We need the cross wall that closes each end of a small tug's drive bay; 80 a year. Datum: the middle of its foot on the steel floor plate, on the face toward the bay.

- Steel side walls stand at 244.5 mm either side.
- Two portal plates, 50 mm wide, rest on top at 189 mm height, centred 130 mm left and right. Each is held by two M6 screws 28 mm apart, 17 mm out from the bay face. Springs push each plate end up with 137 N, and 169 N at full travel. Towing adds about 90 N fore and aft at each.
- Cable grommets for 40 mm holes sit at 153 mm height: at 0, 70 and 195 mm to each side.
- A tray hangs on the side away from the bay, on M4 screws 60 mm either side, at 57 mm height.

Drive units that reach within 12 mm of the bay face are lowered in from above. Indoor use.

The wall carries the spring plates and must keep its bay face clear. I cut it from 3 mm S235 and fold the top into a 30 mm flange that points away from the bay; turned inward, it would block the drive units on their way down. S235 welds straight to the floor and side walls, and the part is painted with the frame.

The worst spring push is 169 N, about 15.5 mm from the middle of the wall. That is 2.6 N m over some 50 mm of flange, or 35 MPa, so 3 mm is enough without gussets. Towing adds 90 N fore and aft, 114.5 mm from the side wall: 23 MPa in the flange's own plane. The sheet takes self-clinching nuts, M6 in the flange and M4 for the tray.

The five 40 mm holes lie in one row, above two windows of 130 x 80 mm. One part serves both ends.

The model, in OpenSCAD:

```openscad
// Bulkhead. Stands on z = 0 with its inner face on y = 0; the top flange points to +y.

$fn = 96;
eps = 0.01;

WIDTH = 500;
SKIN = 1.5;
SHELL_GAP = 1;
FLOOR_Z = 30;
FLOOR_T = 5;
DECK_Z = FLOOR_Z + FLOOR_T;  // what stands on the floor plate
WALL_T = 3;
FLANGE_W = 30;
WALL_X = WIDTH / 2 - SKIN - SHELL_GAP;
CLINCH_HOLE_M4 = 5.4;  // for self-clinching nuts, by thread
CLINCH_HOLE_M6 = 8.7;
BAY = 160;  // bulkheads either side of the axle, and their tops
PORTAL_Z = 224;
GROMMET_HOLE = 40;
GROMMET_Z = 188;
CONDUIT_X = 195;
GROMMETS_X = [-70, 0, 70];
POST_X = 130;
PORTAL_SCREWS = [28, 354];
TRAY_SCREW_X = 60;
TRAY_SCREW_Z = 92;

high = PORTAL_Z - DECK_Z;

function arc(c, r, from, to, n = 24) =
    [for (i = [0:n]) let (a = from + (to - from) * i / n) c + r * [cos(a), sin(a)]];

// Section of the bent sheet: the inside radius equals the thickness t.
module folded(w, h, t) {
    bend = [2 * t, h - 2 * t];
    polygon(concat(
        [[w, h]],
        arc(bend, 2 * t, 90, 180),
        [[0, 0], [t, 0]],
        arc(bend, t, 180, 90),
        [[w, h - t]]
    ));
}

module rounded_rectangle(size, r) {
    offset(r) square([size.x - 2 * r, size.y - 2 * r], center = true);
}

module wall_openings() {
    for (x = concat([-CONDUIT_X], GROMMETS_X, [CONDUIT_X]))
        translate([x, GROMMET_Z - DECK_Z]) circle(d = GROMMET_HOLE);
    for (s = [-1, 1]) {
        translate([s * 310 / 2, 62]) rounded_rectangle([130, 80], 15);
        translate([s * TRAY_SCREW_X, TRAY_SCREW_Z - DECK_Z]) circle(d = CLINCH_HOLE_M4);
    }
}

difference() {
    rotate([90, 0, 90])
        linear_extrude(2 * (WALL_X - WALL_T), center = true)
            folded(FLANGE_W, high, WALL_T);

    translate([0, WALL_T + eps, 0])
        rotate([90, 0, 0])
            linear_extrude(WALL_T + 2 * eps)
                wall_openings();

    // seats
    for (s = [-1, 1], d = [-1, 1])
        translate([s * POST_X + d * PORTAL_SCREWS[0] / 2, PORTAL_SCREWS[1] / 2 - BAY, high - WALL_T - eps])
            cylinder(d = CLINCH_HOLE_M6, h = WALL_T + 2 * eps);
}
```
